Four supports hold up the ABS nose of an indoor robot. Each one joins the flat underside of the nose's top to the steel base plate 78 mm below it.

Take the support's own upright axis as datum. The plate is 4 mm thick, with a 10 mm hole on the axis. An M4 screw comes up through it under a washer 16 mm across and 3 thick, so that the nose can shift 3 mm any way as it grows with warmth. At the tightest of the four places, the nose's flat underside reaches only 14.8 mm from the axis before its edge rounds off. No hole or screw may show on top of the nose.

The load is small: the nose and what it carries weigh under 10 N, and kicks go into another part. The screw will be undone for service. The robot is built 200 times a year, so 800 supports are needed.

With nothing allowed to show on top, the support must be glued to the nose. I make it of ABS too, so that the joint bonds well and both sides grow alike. It is round, so it is turned from bar, and 800 a year justify no mould.

The foot is 28 mm across and 3 thick. That just stays on the flat at the tightest place, and it gives 616 mm² of glue. The stem is 16 mm across and ends 78 mm from the nose, on the plate. A hole 5 mm wide and 10 deep in its end takes a brass M4 insert, because a thread cut in ABS would wear with repeated service. A 0.5 mm chamfer breaks the end's edge.

The part in FreeCAD (millimetres):

```python
"""Nose post, drawn upside down: the foot's glued face is at z = 0, and z runs down the axis to the plate."""

import FreeCAD as App
import Part
from FreeCAD import Vector

WALL = 3
NOSE_Z = (30, 185)
POST_D = 16
POST_FOOT = 28
INSERT_HOLE = (5, 10)
BASE_Z = 100
BASE_T = 4
BASE_TOP = BASE_Z + BASE_T


def holes(shape, places, d, depth):
    return shape.cut([Part.makeCylinder(d / 2, depth, p - Vector(0, 0, depth)) for p in places])


def turned(profile):
    """Revolves corners (diameter, z) about z."""
    points = [Vector(d / 2, 0, z) for d, z in profile]
    half = Part.Face(Part.makePolygon(points + points[:1]))
    return half.revolve(Vector(0, 0, 0), Vector(0, 0, 1), 360)


NOSE_POST_L = NOSE_Z[1] - WALL - BASE_TOP


def post_profile(length):
    return [(POST_D - 1, length), (POST_D, length - 0.5), (POST_D, 3), (POST_FOOT, 3), (POST_FOOT, 0)]


length = NOSE_POST_L

stem = turned([(0, length), *post_profile(length), (0, 0)])
stem = holes(stem, [Vector(0, 0, length)], *INSERT_HOLE)

result = stem
Part.show(result)
```
